The camera unit of a small quadcopter needs a tray that houses its control board and carries the camera below; 50,000 are needed a year. Measure from the unit's top face (z = 0, y rearward). A lid of 37 x 63 mm, corner radius 4, spans y = -46 to 17 and has its underside at z = -1.8. The 33 x 58 x 0.8 mm board has its underside at z = -3.4 and is clamped under the lid by 1.7 mm tapping screws at x = ±13.5, y = -28 and 11.5. Four rubber dampers at x = ±12, y = -39.5 and -17.5 have 7.2 mm necks for a sheet 1.2 mm thick, whose outer face is at z = -9.5. They pull with 0.7 N together in a full climb. A downward camera with a 5.6 mm nose ends at z = -9.8, at y = 4. Camera leads pass at y = -24. The board needs air, and the weather is dry, up to 35 °C.

The part is a shallow tray with many holes in its floor, so I mould it in ABS, parted at the rim, and everything draws straight. Walls and floor are 1.2 mm, which is also the sheet that the damper necks need. Their four holes are 7.2 mm. At 0.7 N in all, the floor needs no ribs.

Four bosses, 3.8 mm at the top, rise to z = -3.4 and carry the board. Their 1.35 mm pilots run down to the floor, so the lid's screws clamp lid, board and tray together.

The flow camera looks through a 6 mm hole. A tapered ring round it ends at z = -10.8, 1 mm beyond the camera's nose, and so guards it. Eight slots of 1.1 x 5.5 mm let air to the board, and a 7 x 5 mm rounded window passes the leads. A low ledge between two blocks crosses the underside ahead of the slots.

The part in CadQuery (millimetres):

```python
"""Pod base."""

import math
import cadquery as cq

WALL = 1.2
DRAFT = 1
SCREW_PILOT = 1.35
BOSS_D = 3.8
LID_T = 1.8
BASE_W, BASE_Y, BASE_H, BASE_R = 37, (-46, 17), 9.5, 4
FLOW_Y, FLOW_PAD, FLOW_RING, FLOW_BORE = 4, 11.5, 10, 6
BASE_VENTS, BASE_VENT_PITCH, BASE_VENT, BASE_VENT_Y = 8, 2.6, (1.1, 5.5), -6
BASE_LEDGE_Y, BASE_LEDGE, BASE_BLOCK, BASE_BLOCK_X = -10.4, (1.2, 0.7), (7, 2.4, 1.6), 12.5  # ahead of the vents, between two blocks
BASE_SCREWS = [(sx * 13.5, y) for y in (-28, 11.5) for sx in (-1, 1)]
GIMBAL_Z = -3.4
DAMPERS = [(sx * 12, y) for y in (-39.5, -17.5) for sx in (-1, 1)]
DAMPER_NECK = 7.2
POD_CABLE_HOLE = (0, -24, 7, 5)  # x, y, width, length


def tan(degrees):
    return math.tan(math.radians(degrees))


def pad(x, y, w, l, z0, high, r=0, draft=DRAFT):
    """Rectangular pad: w by l at z0, drawn in on its way down."""
    plan = cq.Sketch().rect(w, l)
    if r:
        plan = plan.vertices().fillet(r)
    solid = cq.Workplane("XY").placeSketch(plan).extrude(high, taper=draft)
    return solid.mirror("XY").translate((x, y, z0))


def holes(spots, d, z0, z1):
    return cq.Workplane("XY", origin=(0, 0, z0)).pushPoints(spots).circle(d / 2).extrude(z1 - z0)


def middle(span):
    return (span[0] + span[1]) / 2


def length(span):
    return span[1] - span[0]


def base_body(inset=0):
    body = pad(
        0, middle(BASE_Y),
        BASE_W - 2 * inset, length(BASE_Y) - 2 * inset,
        -LID_T, BASE_H - inset - LID_T,
        r=BASE_R - inset,
    )
    return body.faces("<Z").edges().fillet(1.6 - inset)


outside, room = base_body(), base_body(WALL)
base = outside.cut(room)

# flow pad and ring
ring_r, ring_h = (FLOW_RING - 0.8) / 2, 1.3
ring = cq.Solid.makeCone(
    ring_r + ring_h * tan(15), ring_r, ring_h,
    pnt=cq.Vector(0, FLOW_Y, -BASE_H), dir=cq.Vector(0, 0, -1),
)
base = (
    base.union(pad(0, FLOW_Y, FLOW_PAD, FLOW_PAD, -BASE_H, 0.4, r=1))
    .union(cq.Workplane(obj=ring))
    .cut(holes([(0, FLOW_Y)], FLOW_BORE, -BASE_H - 2, WALL - BASE_H))
)

# vents, with the ledge and its blocks
vents = (
    cq.Workplane("XY", origin=(0, BASE_VENT_Y, -BASE_H))
    .rarray(BASE_VENT_PITCH, 1, BASE_VENTS, 1)
    .rect(*BASE_VENT)
    .extrude(WALL)
    .edges("|Z")
    .fillet(0.5)
)
base = base.cut(vents)
base = base.union(pad(0, BASE_LEDGE_Y, 2 * BASE_BLOCK_X, BASE_LEDGE[0], -BASE_H, BASE_LEDGE[1]))
for sx in (-1, 1):
    base = base.union(pad(sx * BASE_BLOCK_X, BASE_LEDGE_Y, *BASE_BLOCK[:2], -BASE_H, BASE_BLOCK[2], r=0.8, draft=10))

# damper and cable holes
cable_hole = (
    cq.Workplane("XY", origin=(*POD_CABLE_HOLE[:2], -BASE_H))
    .rect(*POD_CABLE_HOLE[2:])
    .extrude(WALL)
    .edges("|Z")
    .fillet(2)
)
base = base.cut(holes(DAMPERS, DAMPER_NECK, -BASE_H, WALL - BASE_H)).cut(cable_hole)

# screw bosses
boss_z = WALL / 2 - BASE_H
boss_h = GIMBAL_Z - boss_z
bosses = (
    cq.Workplane("XY", origin=(0, 0, boss_z))
    .pushPoints(BASE_SCREWS)
    .circle(BOSS_D / 2 + boss_h * tan(DRAFT))
    .extrude(boss_h, taper=DRAFT)
)
base = base.union(bosses).cut(holes(BASE_SCREWS, SCREW_PILOT, WALL - BASE_H, GIMBAL_Z))

result = base
```
